The wet end of a three-plunger water pump bolts to a housing and works at 52 bar with water and detergent. With the shaft's axis as origin on the joint face and y up, the 12 mm plungers come in at (0, 19) and (±16.45, -9.5) and reach 16.5 mm deep, each with an 18 x 5 mm seal behind a 4 mm spacer ring of 21.9 mm diameter that sits half in each part, and M6 threads in the housing lie at (±36, ±23). It must house six cartridge check valves, 10 mm across and 8 mm long, which can be changed from outside, and an M12 x 1 unloader valve that returns water to the inlet, with an M12 x 1 inlet on the +x side, an M14 x 1.5 outlet on the -x side and an M10 x 1 gauge port underneath; 300 are needed a year.

Nearly all of this part is crossing bores and threads, and 300 a year does not call for a casting. I mill it from a block of C360 brass, which cuts cleanly, holds fine threads and stands up to water.

- **Chambers:** each is 12.6 mm across and 18 mm deep, 1.5 mm beyond the plunger's reach. An 8 mm riser leads on to a 6 mm passage that joins both valves.
- **Valves:** the three inlet valves open to the front face and the three outlet valves to the underside, each under its own M12 x 1 thread.
- **Galleries:** the 8 mm inlet gallery runs at y = 4.75, midway between the two rows of plungers, so it clears all three chambers alike. The 6 mm outlet gallery runs at y = -35, with the outlet at one end and the gauge port off the other.

Pressure on an 18 mm seal seat lifts the head with 1.3 kN. Even with all three loaded, each of the four M6 bolts carries about 1 kN. Metal is cut away between the bosses to save weight, and ribs stay on the 38 mm deep face.

The part in build123d (millimetres):

```python
"""Pump head."""

import functools
import math
from build123d import *

def sin(degrees):
    return math.sin(math.radians(degrees))


def cos(degrees):
    return math.cos(math.radians(degrees))


def tan(degrees):
    return math.tan(math.radians(degrees))


CLEAR = {3: 3.4, 4: 4.5, 5: 5.5, 6: 6.6, 8: 8.4}
HEAD_BOLTS = [(x, y) for x in (-36, 36) for y in (-23, 23)]
PLUNGER_CIRCLE = 19
PLUNGERS = [(PLUNGER_CIRCLE * cos(a), PLUNGER_CIRCLE * sin(a)) for a in (90, 210, 330)]
SEAL_D = 18
SEAL_SEAT = 5.6
SEAL_LEAD = 0.5
SPACER_D = 22
SPACER_T = 4
SEAL_DEPTH = SEAL_SEAT + SPACER_T / 2
SPACER_DEPTH = SPACER_T / 2 + 0.03
HEAD_H, HEAD_FACE, HEAD_STEP, HEAD_UNDER, HEAD_HALF, HEAD_LOW = 38, 35, 22, 18, 43, -45
CHAMBER_D, CHAMBER_L, RISER_D, FEED_D, PASSAGE_D, PASSAGE_Z = 12.6, 18, 8, 6, 6, 27
INLET_Y, INLET_Z, INLET_D, INLET_SEAT, OUTLET_Y, GALLERY_D, OUTLET_SEAT = 4.75, 10, 8, 16, -35, 6, -23
VALVE_D = 10
PLUG_D = 12
UNLOADER_X, UNLOADER_SEAT, GAUGE_X, GAUGE_D, TAP_DEPTH = 33, 20, 30, 10, 7.5
BYPASS_X, BYPASS_D = 28.5, 4.5
PORT_D = 14
PORT_L = 8


def turned(profile):
    """The half section of a round piece, from its (radius, z) corners."""
    with BuildSketch(Plane.XZ) as section:
        Polygon(*profile, align=None)
    return section.sketch


def rod(start, way, d, length, mode=Mode.ADD):
    """A cylinder from a point along a direction, in the piece that is being built."""
    add(Solid.make_cylinder(d / 2, length, Plane(start, z_dir=way)), mode=mode)


def bore(start, way, d, length, point=False):
    """A hole, flat at its end or with the point of a 140 degree drill."""
    rod(start, way, d, length, Mode.SUBTRACT)
    if point:
        add(Solid.make_cone(d / 2, 0, d / 2 * tan(20), Plane(Vector(start) + Vector(way) * length, z_dir=way)), mode=Mode.SUBTRACT)


def window(x0, y0, x1, y1, radius, mode=Mode.SUBTRACT):
    with Locations(((x0 + x1) / 2, (y0 + y1) / 2)):
        RectangleRounded(x1 - x0, y1 - y0, radius, mode=mode)


def on(place, *point):
    return tuple((place * Pos(*point)).position)


def way(place, *direction):
    return tuple((place * Pos(*direction)).position - place.position)


def column_outline(radius, column):
    """A round body with a lobe for each head bolt."""
    Circle(radius)
    for x, y in HEAD_BOLTS:
        with Locations((x * 0.8, y * 0.8)):
            SlotCenterToCenter(0.4 * math.hypot(x, y), 2 * column, rotation=math.degrees(math.atan2(y, x)))


def seal_seat(x, y, side):
    """The seats for a plunger's seal and its spacer, from the joint face into the housing (-1) or the head (1)."""
    r, lead = SEAL_D / 2, SPACER_DEPTH + SEAL_LEAD / tan(30)
    profile = [(0, 0), (SPACER_D / 2, 0), (SPACER_D / 2, SPACER_DEPTH), (r + SEAL_LEAD, SPACER_DEPTH), (r, lead), (r, SEAL_DEPTH), (0, SEAL_DEPTH)]
    revolve(Pos(x, y) * turned([(r, side * z) for r, z in profile]), Axis((x, y, 0), (0, 0, 1)), mode=Mode.SUBTRACT)


VALVE_XS = [round(x, 2) for x, y in PLUNGERS]
INLET_POCKETS = [Pos(x, INLET_Y, INLET_SEAT) for x in VALVE_XS]
OUTLET_POCKETS = [Pos(x, OUTLET_SEAT, PASSAGE_Z) * Rot(90, 0, 0) for x in VALVE_XS]
POCKET_L = HEAD_H - INLET_SEAT
OUTLET = Pos(-HEAD_HALF, OUTLET_Y, PASSAGE_Z) * Rot(0, -90, 0)
INLET = Pos(HEAD_HALF, INLET_Y, INLET_Z) * Rot(0, 90, 0)
GAUGE_PORT = Pos(GAUGE_X, HEAD_LOW, PASSAGE_Z) * Rot(90, 0, 0)
UNLOADER = Pos(UNLOADER_X, INLET_Y, HEAD_H)


@functools.cache
def head_outlines():
    """The flange, the flange with the outlet manifold, the body that stands on them, and the ribs on its face."""
    with BuildSketch() as flange:
        column_outline(32, 6.5)
        window(20, INLET_Y - 11, HEAD_HALF, INLET_Y + 11, 2, Mode.ADD)
    with BuildSketch() as manifold:
        add(flange.sketch)
        window(-HEAD_HALF, HEAD_LOW, HEAD_HALF - 4, -20, 1, Mode.ADD)
    with BuildSketch() as bosses:
        with Locations(((UNLOADER_X + VALVE_XS[1]) / 2, INLET_Y)):
            SlotCenterToCenter(UNLOADER_X - VALVE_XS[1], 17)
        with Locations(*HEAD_BOLTS):
            Circle(6.5)
    with BuildSketch() as body:
        add(bosses.sketch)
        window(-HEAD_HALF, HEAD_LOW, HEAD_HALF - 4, -20, 1, Mode.ADD)
        window(VALVE_XS[1] - 6, -30, GAUGE_X + 5, INLET_Y, 1, Mode.ADD)
        window(-6, 0, 6, PLUNGER_CIRCLE + 6, 5.9, Mode.ADD)
        window(UNLOADER_X - 1, INLET_Y, UNLOADER_X + 4, HEAD_BOLTS[1][1], 1, Mode.ADD)
    with BuildSketch() as ribs:
        add(bosses.sketch)
        for x in VALVE_XS:
            window(x - 1.5, HEAD_LOW + 1, x + 1.5, PLUNGER_CIRCLE + 3 if x == 0 else INLET_Y, 1, Mode.ADD)
        for y in (HEAD_BOLTS[0][1], OUTLET_Y - 3):
            window(-36, y - 1.5, 36, y + 1.5, 1, Mode.ADD)
        window(-HEAD_HALF, OUTLET_Y - 7, PORT_L + 6 - HEAD_HALF, OUTLET_Y + 7, 1, Mode.ADD)
    return [milled(sketch.sketch, radius) for sketch, radius in ((flange, 5), (manifold, 5), (body, 3), (ribs, 1.7))]


def milled(sketch, radius):
    """The outline with the round inside corners that an end mill leaves."""
    faces = []
    for face in sketch.faces():
        outer = face.outer_wire().offset_2d(radius).offset_2d(-radius)
        faces.append(Face(outer, [wire.offset_2d(-radius).offset_2d(radius) for wire in face.inner_wires()]))
    return Sketch(faces)


def tapped(place, d, pitch, depth, drilled):
    """A tapped port that runs from the place along its -Z."""
    bore(on(place, 0, 0, 0), way(place, 0, 0, -1), d, depth)
    bore(on(place, 0, 0, 0), way(place, 0, 0, -1), d - pitch, drilled)


flange, manifold, body, ribs = head_outlines()
with BuildPart() as part:
    for outline, z0, z1 in ((flange, 0, HEAD_UNDER), (manifold, HEAD_UNDER, HEAD_STEP), (body, HEAD_STEP, HEAD_FACE), (ribs, HEAD_FACE, HEAD_H)):
        extrude(Pos(0, 0, z0) * outline, z1 - z0, dir=(0, 0, 1))
    for x, y in HEAD_BOLTS:
        bore((x, y, 0), (0, 0, 1), CLEAR[6], HEAD_H)
    for (x, y), valve in zip(PLUNGERS, VALVE_XS):
        seal_seat(x, y, 1)
        bore((x, y, 0), (0, 0, 1), CHAMBER_D, CHAMBER_L)
        bore((x, y, 0), (0, 0, 1), RISER_D, PASSAGE_Z, True)
        bore((valve, HEAD_LOW, PASSAGE_Z), (0, 1, 0), PASSAGE_D, max(y + 2, INLET_Y) - HEAD_LOW, True)
        bore((valve, INLET_Y, HEAD_H), (0, 0, -1), FEED_D, HEAD_H - INLET_Z, True)
    for pocket in INLET_POCKETS + OUTLET_POCKETS:
        bore(on(pocket, 0, 0, 0), way(pocket, 0, 0, 1), VALVE_D, POCKET_L)
        tapped(pocket * Pos(0, 0, POCKET_L), PLUG_D, 1, TAP_DEPTH, TAP_DEPTH + 2)
    tapped(UNLOADER, PLUG_D, 1, TAP_DEPTH, TAP_DEPTH + 2)
    bore(on(UNLOADER, 0, 0, 0), (0, 0, -1), VALVE_D, HEAD_H - UNLOADER_SEAT)
    bore(on(UNLOADER, 0, 0, 0), (0, 0, -1), FEED_D, HEAD_H - INLET_Z, True)
    tapped(INLET, PLUG_D, 1, TAP_DEPTH, TAP_DEPTH + 2)
    bore(on(INLET, 0, 0, 0), (-1, 0, 0), INLET_D, HEAD_HALF - VALVE_XS[1] + 4, True)
    tapped(OUTLET, PORT_D, 1.5, PORT_L + 2, PORT_L + 5)
    bore(on(OUTLET, 0, 0, 0), (1, 0, 0), GALLERY_D, HEAD_HALF + GAUGE_X, True)
    tapped(GAUGE_PORT, GAUGE_D, 1, TAP_DEPTH, TAP_DEPTH + 2)
    bore((BYPASS_X, HEAD_LOW, PASSAGE_Z), (0, 1, 0), BYPASS_D, INLET_Y - HEAD_LOW, True)

result = part.part
```
